Two of these hold a sheet-metal radar bracket to a level 20 mm tube on a drone's landing gear. The bracket's flat floor touches the tube from below, and each saddle comes over the top. For each one the floor has two M3 clearance holes, 16 mm either side of the tube's axis, and the tube has a 4.1 mm hole in the middle of its top. The radar and bracket weigh a few hundred grams, but their aim must stay within half a degree through vibration, washing and knocks. Screws must be reachable from above. The wall of the tube is 1.5 mm, and a thin lead runs inside it. Supply 8,000 a year.

Clamping alone would let the radar turn after a knock, so a peg in the crown keys the saddle to the tube. It is 4 mm thick in a 4.1 mm hole. At the tube's 10 mm radius that is about 0.3° either way. It reaches only 1 mm past the tube's wall, clear of the lead.

The arch fits the 20 mm tube closely and is 26.5 mm outside. Its feet reach 1 mm below the tube, so that both bear on the bracket and square its floor to the saddle. Feet that stopped 0.5 mm short, to let the screws squeeze the tube itself, would miss the half degree: the bracket's flat floor could roll on the tube until the edge of one foot touched it, 0.5 mm at 21 mm out, which is 1.4°, with the peg's 0.3° on top. Instead, a strip of 1.5 mm EPDM rubber, 14 x 10 mm, lies between tube and floor under each saddle. The screws squeeze it to 1 mm, and it presses the tube up into the arch. That leaves only the peg's 0.3°. The bracket's designer is asked to let the bracket hang 1 mm lower for the strip, on the same screws; its shape stays as it is. The feet are 4.5 mm thick, with open wells above them for the screw heads.

Glass-filled PA6 keeps the squeeze, and injection moulding gives peg, arch and wells in one shot. The ends lean 3.5°, because the mould's halves shut against each other there and would wear on an upright face.

The model, in build123d:

```python
"""Saddle. Over the tube, whose axis is x, with z up; it is cored round its two screws, and a peg in its crown keys it to the tube."""

import math
from build123d import *

SIDES = (1, -1)
DRAFT = 1
SHUT_OFF = 3.5  # the lean of an edge along which a mould's halves shut on each other
CLEAR = {3: 3.4, 4: 4.5, 5: 5.5, 6: 6.6}  # ISO 273 clearance holes
TUBE_D = 20
SOCKET_D = 26.5
PEG_D = 4
SADDLE_W = 14
SADDLE_SPAN = 32
SADDLE_FOOT = 4.5


def slope(angle):
    return math.tan(math.radians(angle))


def rect(x0, x1, y0, y1):
    return [(x0, y0), (x1, y0), (x1, y1), (x0, y1)]


def anticlockwise(points):
    return list(points) if sum(a[0] * b[1] - a[1] * b[0] for a, b in zip(points, [*points[1:], points[0]])) > 0 else list(points)[::-1]


def shrunk(points, by):
    """The outline with every side moved inward."""
    corners = [Vector(*p) for p in anticlockwise(points)]
    inward = [Vector(0, 0, 1).cross(b - a).normalized() for a, b in zip(corners, corners[1:] + corners[:1])]
    moved = [p + (m + n) * (by / (1 + m.dot(n))) for p, m, n in zip(corners, inward[-1:] + inward, inward)]
    return [(p.X, p.Y) for p in moved]


def prism(points, z0, z1, draft=0, on=Plane.XY):
    """The outline at z0, drawn to z1 and narrowing by the draft."""
    ends = ((anticlockwise(points), z0), (shrunk(points, abs(z1 - z0) * slope(draft)), z1))
    foot, top = ([on.from_local_coords((*p, z)) for p in outline] for outline, z in ends)
    sides = zip(foot, foot[1:] + foot[:1], top[1:] + top[:1], top)
    return Solid(Shell([Face(Wire.make_polygon(corners)) for corners in (foot, top, *sides)]))


def post(at, d, z0, z1, draft=0, on=Plane.XY):
    """A round boss or hole of diameter d at z0, narrowing by the draft toward z1."""
    base, length = Plane(on.from_local_coords((*at, z0)), x_dir=on.x_dir, z_dir=on.z_dir * (z1 - z0)), abs(z1 - z0)
    return Solid.make_cone(d / 2, d / 2 - length * slope(draft), length, base) if draft else Solid.make_cylinder(d / 2, length, base)


def block(x0, x1, y0, y1, z0, z1):
    return Solid.make_box(abs(x1 - x0), abs(y1 - y0), abs(z1 - z0), Plane((min(x0, x1), min(y0, y1), min(z0, z1))))


def turned(profile, on=Plane.XY):
    """The profile (radius, z) revolved about the plane's z."""
    face = Face(Wire.make_polygon([on.from_local_coords((r, 0, z)) for r, z in profile]))
    return Solid.revolve(face, 360, Axis(on.origin, on.z_dir))


ALONG_X = Plane.YZ  # sketch (y, z), drawn along +x


def upright(a, b, z, lean=0):
    """The wall through the plan line a to b at height z, outside to the right; a positive lean tips it inward at the top."""
    along = (Vector(*b[:2]) - Vector(*a[:2])).normalized()
    return Plane((*a[:2], z), x_dir=along, z_dir=Vector(along.Y, -along.X, slope(lean)))


def facing(origin, normal):
    return Plane(origin, z_dir=normal)


def symmetric(*planes):
    return [facing((s * p.origin.X, p.origin.Y, p.origin.Z), (s * p.z_dir.X, p.z_dir.Y, p.z_dir.Z)) for s in SIDES for p in planes]


def faceted(planes, inset=0, ends=()):
    """What lies inside all the planes, each moved in by inset, and inside the ends as they stand."""
    body = block(-450, 450, -450, 450, -300, 800)
    for plane in [*(p.offset(-inset) for p in planes), *ends]:
        body = body.split(plane, Keep.BOTTOM)
    return body.solid()


def chamfered(half_x, half_y, corner):
    return [(s * x, t * y) for s, t in ((1, -1), (1, 1), (-1, 1), (-1, -1)) for x, y in ((half_x, half_y - corner), (half_x - corner, half_y))[:: s * t]]


def cut(*shapes):
    add(list(shapes), mode=Mode.SUBTRACT)


STRIP_GAP = 1  # left under the tube when the feet bear on the bracket, for a 1.5 mm rubber strip that the screws squeeze
SADDLE_ENDS = symmetric(upright((SADDLE_W / 2, 0), (SADDLE_W / 2, 1), 0, SHUT_OFF))

foot = -TUBE_D / 2 - STRIP_GAP
with BuildPart() as saddle:
    add(post((0, 0), SOCKET_D, -SADDLE_W, SADDLE_W, on=ALONG_X) & block(-20, 20, -20, 20, 0, 20))
    add([prism(rect(-SADDLE_W, SADDLE_W, -SOCKET_D / 2, SOCKET_D / 2), 0, foot, -DRAFT), prism(chamfered(SADDLE_W / 2 + 1, SADDLE_SPAN / 2 + 5, 3.5), foot + SADDLE_FOOT, foot, -DRAFT)])
    add(faceted(SADDLE_ENDS), mode=Mode.INTERSECT)
    cut(post((0, 0), TUBE_D, -20, 20, on=ALONG_X), prism(rect(-20, 20, -TUBE_D / 2, TUBE_D / 2), 0, -20, -DRAFT), *[post((0, s * SADDLE_SPAN / 2), CLEAR[3], -20, 0) for s in SIDES])
    cut(*[post((0, s * SADDLE_SPAN / 2), 6.2, foot + SADDLE_FOOT, 20, -DRAFT) for s in SIDES])
    add(turned([(0, TUBE_D / 2 + 1), (PEG_D / 2, TUBE_D / 2 + 1), (PEG_D / 2, TUBE_D / 2 - 2), (PEG_D / 2 - 0.5, TUBE_D / 2 - 2.5), (0, TUBE_D / 2 - 2.5)]))

result = saddle.part
```
